A fuse carrier swings out of its base when the grip is pulled. This part blocks that, by hand, and can be sealed with wire. 20,000 a year.

Datum: X from the centreline, Z from the mounting plate, at the height of the part's own centreline.

- It slides 4 mm in +X on a carrier shelf at Z 127.6, between ribs 12.4 mm apart. The frame's inner face is at Z 130.8, its outer face at 133.3, with a 14 × 8 mm opening centred at X 62.
- The shelf has detent notches at X 34 and 38, and a 1.5 mm wide channel for seal wire at X 57.
- A carrier rail, Z 109 to 111.5, has a slot from X 103.4 to 115.4, 4.8 mm wide.
- The base has a rib from X 115.7 outwards, 4 mm thick, with its rear face at Z 70.
- The base's upper cover, Z 88 to 91, has an opening for the bolt from X 102.2 to 116.4, from 4.5 mm below the centreline to 3 mm above it.
- A 400 N pull on the grip puts up to 514 N on the lock.
- If left locked while open, it must not break on closing.

Bar, knob, spring and bolt can be one moulding of PA6-GF30, parted along its middle without slides.

The bar is 2.9 mm thick, so the frame holds it down on the shelf with 0.3 mm to spare. A knob stands 1.8 mm proud of the frame. A thin finger with a V-shaped nose clicks into either notch.

At the outer end a bolt, 8 × 5 mm, passes through the rail. Its shoulder bears on the rail and its toe goes 3 mm behind the base's rib, so the pull runs from rail to rib. Both loads sit up to 5.8 mm off the bolt's axis. At 514 N a bolt 4.4 mm thick, to suit the rail's 4.8 mm slot, would see 514 × 5.8 / 46.9 + 514 / 35.2 = 78 MPa, 6 MPa over the 72 MPa I allow. At 5 mm it sees 514 × 5.8 / 53.3 + 514 / 40 = 69 MPa. It doesn't enter a 4.8 mm slot, so I ask the carrier's designer to widen the slot to 5.4 mm. The cover's opening can stay: it leaves the bolt 0.5 mm on its tighter side. Samples need a pull test.

A ramp below the toe meets the edge of the cover's opening, then the rib, if the carrier is shut with the lock thrown, and pushes the slider back. Two side notches leave a 3.6 mm neck that lines up with the wire channel only when locked.

CAD program (build123d, mm):

```python
"""Lock slider."""

from build123d import *

WALL, DRAFT, PLAY = 2.5, 0.55, 0.2
PIVOT_Z = 70
STOP_X = (115.7, 118.8)
HOLDER_Z = 109
SHELF_Z = 127.6
KNOB_X = 62
BOLT_X = 103.4
BOLT_W = 8
BOLT_T = 5  # needs a slot 5.4 wide in the carrier's rail
THROW = 4
NOSE_X = 34
TOE_H, SEAL_X, SEAL_W = 13, 53, 1.5
END = Plane.XZ


def outline(*points):
    face = Face(Wire.make_polygon(points))
    return face if face.normal_at().Z > 0 else Face(Wire.make_polygon(points[::-1]))


def rect(u0, u1, v0, v1):
    return outline((u0, v0), (u1, v0), (u1, v1), (u0, v1))


def bar(half, v0, v1, u=0):
    return rect(u - half, u + half, v0, v1)


def pad(faces, start, end, plane=Plane.XY, mode=Mode.ADD, draft=DRAFT):
    """Extrudes faces from start to end along the plane's axis; beyond 3 mm they narrow by the draft."""
    way, rise = sum(plane.z_dir), Vector(0, 0, abs(end - start))
    faces = [f for shape in (faces if isinstance(faces, list) else [faces]) for f in shape.faces()]
    solids = [Solid.extrude_taper(f, rise, draft) if draft and rise.Z > 3 else Solid.extrude(f, rise) for f in faces]
    add([plane.offset(way * start) * (s if way * (end - start) > 0 else s.mirror(Plane.XY)) for s in solids], mode=mode)


back, rail, foot = SHELF_Z + 0.1, HOLDER_Z + WALL + PLAY, PIVOT_Z - 0.6
front, heel, toe = back + 2.9, BOLT_X + BOLT_W, STOP_X[0] - 1  # the frame holds the bar down on the shelf
with BuildPart() as slider:
    # two notches for a seal wire come out over the shelf's channel when it is locked
    pad([rect(KNOB_X - 12, SEAL_X - SEAL_W / 2, back, front), rect(SEAL_X + SEAL_W / 2, heel + 1, back, front)], 0, 6, END)
    pad(bar(SEAL_W, back, front, SEAL_X), 0, 1.8, END)
    pad(bar(4.5, front - 1, front + 0.5, KNOB_X - 2), 0, 1, END)
    with BuildSketch(END):
        with Locations((KNOB_X, front + 1)):
            RectangleRounded(3, 7, 1.2)
    extrude(amount=-3)
    # bolt that ties the holder's rail to a rib of the base; left thrown, its ramp pushes it back as the carrier shuts
    ramp = outline((BOLT_X, foot), (toe, foot), (toe, foot - 3), (toe - THROW - 0.5, foot - TOE_H), (BOLT_X, foot - TOE_H))
    pad(rect(BOLT_X, heel, foot, back + 1) + rect(BOLT_X, toe, rail, rail + BOLT_W) + ramp, 0, BOLT_T / 2, END)
    # detent finger
    pad(outline((KNOB_X - 11, back + 0.2), (NOSE_X + 1.5, back + 0.2), (NOSE_X, back - 1.1), (NOSE_X - 1.5, back + 0.2), (NOSE_X - 1.5, back + 1.7), (KNOB_X - 11, back + 1.9)), 0, 4.5, END)
    mirror(about=END)

result = slider.part
```
